This is the roof over the electronics of a small racing quadcopter; it ties four posts together and locates the camera holder and the tail fitting. 200 a year.

Datum is the centre, nose to -x. Posts of 6 mm stand at (±36.75, ±14.5), with M3 screws from above. The camera holder slides on from the front. Its body is 20.4 mm wide, and its stop, 14 mm wide and 1.5 mm high up to the plate's top face, must meet the plate at x = -24. Two sprung nubs under the plate, at (-19.8, ±10.5), need an edge of 1.5 mm radius to click into. Both fittings have grooves for a 2 mm plate.

The tail fitting slides on from the rear. It seats in a recess 23 mm wide at x = 40.3, 17 mm wide at x = 33, with its bottom near x = 31. A nose knock can put 100 N on the stop. Owners also tie cables and a receiver to this plate.

Both fittings grip a 2 mm plate, so I rout it from 2 mm phenolic laminate, from one face. It measures 84 x 38 mm.

The front notch is 21 mm wide, 0.3 mm clear of the holder on each side, and ends at x = -24. Its 3 mm corner radii leave 15 mm of straight edge for the 14 mm stop. The plate's 0.2 mm top chamfer leaves 1.3 mm of that stop in contact, so if it takes the whole knock, the edge sees 100 / (14 x 1.3) = 5.5 MPa. The short slots at y = ±10.5 are 3 mm wide, so their rounded front ends have the nub's 1.5 mm radius.

At the rear, the tapered notch centres the tail fitting as it slides home. Between the posts the plate narrows to about 26 mm to save mass. Five longer slots, also 3 mm wide, take cable ties. The post holes are 3.2 mm, with at least 1.7 mm of wall.

CAD program (build123d, mm):

```python
"""Top plate."""

from build123d import *

PLATE_T = 2  # fits the grooves of both fittings
POST_X, POST_Y = 73.5 / 2, 29 / 2
M3_HOLE = 3.2  # ISO 273, fine


def four(x, y):
    return [(x, y), (-x, y), (-x, -y), (x, -y)]


def both_sides(corners):
    """Corners (x, y, radius) of one side, and back along their mirror image."""
    return corners + [(x, -y, r) for x, y, r in reversed(corners) if y]


POSTS = four(POST_X, POST_Y)
PLATE_CHAMFER = 0.2
NOTCH_X, NOTCH_HALF, NOTCH_R = -24, 10.5, 3  # the camera notch: x where it ends, half width, corner radius
DETENT_SLOT = (-19.8, -18.3, 10.5)  # the short slots for the camera holder's nubs
TAIL_NOTCH = [(40.3, 11.5, 1.5), (33, 8.5, 6), (30.5, 0, 15)]  # recess for the tail fitting
TOP_CORNERS = [(NOTCH_X, NOTCH_HALF, NOTCH_R), (-43.8, NOTCH_HALF, 0.6), (-40, 19, 7.5), (-18, 18.7, 10), (-13.3, 14.3, 6), (3, 12.7, 120),
               (16, 13, 10), (19.5, 14.7, 6), (40.3, 18.5, 3.5), *TAIL_NOTCH]
TOP_SLOT_W = 3
TOP_SLOTS = [(-19.5, -1.3, 5.3), (6.9, 14.7, 5.3), (3.4, 16.2, 0), DETENT_SLOT]  # from x, to x, y


def outline(corners):
    """A face through corners (x, y, radius)."""
    with BuildSketch() as face:
        with BuildLine():
            FilletPolyline([(x, y) for x, y, _ in corners], radius=[r for *_, r in corners], close=True)
        make_face()
    return face.sketch if face.face().normal_at().Z > 0 else Sketch([-face.face()])


def rim_edges(part, *ends):
    """The outer edges of a plate's top (-1) or bottom (0) face."""
    return [edge for end in ends for edge in part.faces().sort_by(Axis.Z)[end].outer_wire().edges()]


def top_plate_profile():
    return outline(both_sides(TOP_CORNERS))


with BuildPart() as plate:
    extrude(top_plate_profile(), amount=PLATE_T)
    chamfer(rim_edges(plate, -1), PLATE_CHAMFER)
    with BuildSketch():
        for x0, x1, y in TOP_SLOTS:
            with Locations([((x0 + x1) / 2, side) for side in sorted({y, -y})]):
                SlotCenterToCenter(x1 - x0, TOP_SLOT_W)
    extrude(amount=PLATE_T, mode=Mode.SUBTRACT)
    with Locations(POSTS):
        Hole(M3_HOLE / 2)

result = plate.part
```
